A 100 g toy walks on two cranks, one at each end of a shaft 58.6 mm above the floor, and this part is the crank with its foot. Once a turn it should lift the shaft by 5 to 6 mm, touch down about 14 mm ahead of it, in the walking direction, and roll on without a jolt. It sits on a hub whose face is about 12 × 9 mm, with two screw holes 6.6 mm apart along the crank, midway about the shaft; the screws are 2.3 × 8 mm with a 5 mm flange, and the holes 5.9 mm deep. Torque reaches 0.04 N m, and a knock of 5 N may hit the foot sideways. With two in each toy, 40,000 are needed a year.

For a lift of 5.4 mm the foot must reach 64 mm from the shaft. A plain tip would land on a point, so the foot is a crescent with a running edge of 43 mm radius, centred 21 mm out from the shaft. It meets the floor √(21² − 15.6²) = 14 mm ahead of the shaft and rolls through 84 degrees.

The shape is flat, so I laser-cut it from 2.5 mm plywood. With that thickness an 8 mm screw goes at most 5.5 mm into the hub and doesn't bottom.

The shank is 16 mm wide. A 5 N knock bends it most at the outer screw hole: 5 × 60.7 ÷ (13.5 × 2.5²/6) = 22 MPa, to be confirmed by test. I cut every arm with the face grain along the shank, so on the sheet it may be turned only by 180 degrees: across the grain little more than the core ply bears, and such a knock would snap the arm. The crescent's horns do lie across it. There the core ply must bear a knock at a tip nearly alone, and a core of a third of the thickness would see 5 × 15.4 ÷ (9.7 × 0.83²/6) = 69 MPa, more than the 60 or so at which basswood breaks. So I order three-ply with a core of half the thickness, which sees 5 × 15.4 ÷ (9.7 × 1.25²/6) = 30 MPa. The face plies then bear 22 ÷ (1 − 0.5³) = 25 MPa in the shank. The test has to include a horn. The crescent is 10.2 mm deep in the middle and thins towards rounded horns. Corners of 5 mm radius join it to the shank, where a sharp one would start a crack. The screw holes are 2.5 mm, so the screws clamp freely.

The model, in OpenSCAD:

```openscad
// Arm.

$fn = 96;

SCREW_CLEAR = 2.5;
PLY = 2.5;  // basswood model-making plywood, three-ply with a 1.25 core, face grain along the shank (x)
ARM_W = 16;
ARM_ROOT = 8;
ARM_REACH = 64;  // lifts the shaft 5.4; more would throw the body over its toe on a slope
RUNNER_R = 43;
THROAT_R = 53.8;  // the crescent's inner edge, about the shaft
HORN_R = 3.3;
ARM_CORNER_R = 5;
ARM_SCREW_PITCH = 6.6;
eps = 0.01;

module round_outer(r) {
    offset(r = r) offset(delta = -r) children();
}

module round_inner(r) {
    offset(r = -r) offset(delta = r) children();
}

module crescent() {
    difference() {
        translate([ARM_REACH - RUNNER_R, 0]) circle(RUNNER_R, $fn = 360);
        circle(THROAT_R, $fn = 360);
    }
}

// Shank and crescent along +x from the shaft.
module anchor_outline(root, root_r, horn_r) {
    round_inner(ARM_CORNER_R) {
        round_outer(horn_r) crescent();
        round_outer(root_r)
            translate([-root, -ARM_W / 2])
                square([root + (THROAT_R + ARM_REACH) / 2, ARM_W]);
    }
}

module arm() {
    difference() {
        linear_extrude(PLY) anchor_outline(ARM_ROOT, ARM_CORNER_R, HORN_R);
        for (x = [-1, 1] * ARM_SCREW_PITCH / 2)
            translate([x, 0, -eps]) cylinder(d = SCREW_CLEAR, h = PLY + 2 * eps);
    }
}

arm();
```
